A bundle of 27 control wires drops from the roof of a circuit breaker's drive housing to its terminals. It needs something upright to be tied to, so that no pull reaches the terminals.

- It stands on a steel shelf; heights are from the shelf's top.
- The bundle is about 17 mm thick. It runs down in front of the part and is tied at 75 and 125 mm.
- A plastic guard is fitted from the front and passes over the part, with its lower edge at 145 mm.
- A fitter may tug at the bundle: allow 100 N at the upper tie.
- The ties must not be cut by an edge.
- Indoors, 1,200 a year.

A length of round bar is enough: it has no edges along it to cut a tie, and needs only a saw. I weld it upright on the shelf, so it is mild steel, S235, and is powder-coated together with the housing.

The tug decides the diameter. 100 N at 125 mm bends the foot with 12,500 N mm. A 10 mm bar has a section modulus of 98 mm³, which gives 127 MPa against a yield of 235. An 8 mm bar would see 249 MPa, which is over it.

The bar is 138 mm long, so 13 mm stand above the upper tie and it can't slip off the end. The guard still passes 7 mm over it.

The model, in build123d:

```python
"""Lacing bar. Stands on the deck; the control cable is tied to it."""

from build123d import *

LACING_D = 10
LACING_L = 138


def circles(d, *centres):
    with BuildSketch() as sketch:
        with Locations(*(centres or [(0, 0)])):
            Circle(d / 2)
    return sketch.sketch


def pad(sketch, axis, start, end, mode=Mode.ADD):
    """Extrudes a sketch along an axis. Its u, v are y, z for X; x, z for Y; x, y for Z."""
    plane, way = {"X": (Plane.YZ.offset(start), (1, 0, 0)), "Y": (Plane.XZ.offset(-start), (0, 1, 0)), "Z": (Plane.XY.offset(start), (0, 0, 1))}[axis]
    extrude(plane.location * sketch, amount=end - start, dir=way, mode=mode)


with BuildPart() as p:
    pad(circles(LACING_D), "Z", 0, LACING_L)

result = p.part
```
